First gear on the motor of a 12 V actuator. It drives a wheel on a parallel shaft and must never slip or work loose.

Measured from the motor's mounting face:
- The motor shaft is plain, 5.00 mm across, and ends at 17 mm.
- A spigot round the shaft reaches 4.5 mm.
- The wheel lies from 9 to 15 mm and can float 0.3 mm each way along its axis.

The wheel has 54 teeth, module 0.5, 20° pressure angle and a profile shift of −0.4. Its centre is 18.5 mm away.

The motor gives 0.10 N m at 3450 rpm, and about 0.23 N m in a jam, in both directions. The gears are greased once for life. The line needs 20,000 a year.

A centre distance of 18.5 mm at module 0.5 makes 74 teeth in all, so the pinion has 20. Its profile shift is +0.4, which answers the wheel's −0.4 and thickens the small gear's teeth.

The shaft has no flat or key, so the pinion is pressed on, with a 4.98 mm bore. Only 2.1 mm of metal lies between bore and tooth roots, and 0.02 mm of interference stretches it to roughly 545 MPa at the bore. That rules out a brittle or porous steel. I take 42CrMo4, turned and hobbed, then hardened and tempered tough, with the bore ground last to hold the fit.

The teeth are 8 mm long, 1 mm more than the wheel at each end, so its float never shortens the contact. A jam puts 46 N on the teeth, which is little for this steel. There is no hub: the toothed length is also the length of the press fit.

The part in build123d (millimetres):

```python
"""Motor pinion. Z = 0 is the end away from the motor, 16 mm from its mounting face; Z runs toward the motor."""

from collections import namedtuple
from math import acos, cos, degrees, pi, radians, sin, tan
from build123d import *

Stage = namedtuple("Stage", "module pinion wheel width")
FIRST = Stage(0.5, 20, 54, 6)
PRESSURE_ANGLE, SHIFT, BACKLASH, OVERHANG = 20, 0.4, 0.15, 1
SHAFT_D = 5
PRESS = 0.02


def polar(r, angle, about=(0, 0)):
    return about[0] + r * cos(radians(angle)), about[1] + r * sin(radians(angle))


def toothed(module, teeth, shift):
    """A spur gear's outline, with one tooth on +X; each flank is an arc through three points of its involute."""
    alpha, pitch = radians(PRESSURE_ANGLE), module * teeth / 2
    base, tip, root = pitch * cos(alpha), pitch + module * (1 + shift), pitch - module * (1.25 - shift)
    thickness = module * (pi / 2 + 2 * shift * tan(alpha)) - BACKLASH / 2
    start = max(base, root + 0.1 * module)

    def flank(r, side, turn):
        roll = acos(base / max(r, start))
        return polar(r, turn + side * degrees(thickness / (2 * pitch) + tan(alpha) - alpha - tan(roll) + roll))

    with BuildSketch() as gear:
        with BuildLine():
            for turn in (360 * k / teeth for k in range(teeth)):
                for side in (-1, 1):
                    ThreePointArc(*[flank(r, side, turn) for r in (start, (start + tip) / 2, tip)])
                ThreePointArc(flank(tip, -1, turn), polar(tip, turn), flank(tip, 1, turn))
                ThreePointArc(flank(start, 1, turn), polar(root, turn + 180 / teeth), flank(start, -1, turn + 360 / teeth))
        make_face()
    return gear.sketch


def pinion_teeth(stage, z, length):
    extrude(Pos(0, 0, z) * toothed(stage.module, stage.pinion, SHIFT), length, dir=(0, 0, 1))


with BuildPart() as gear:
    pinion_teeth(FIRST, 0, FIRST.width + 2 * OVERHANG)
    Hole((SHAFT_D - PRESS) / 2)

result = gear.part
```
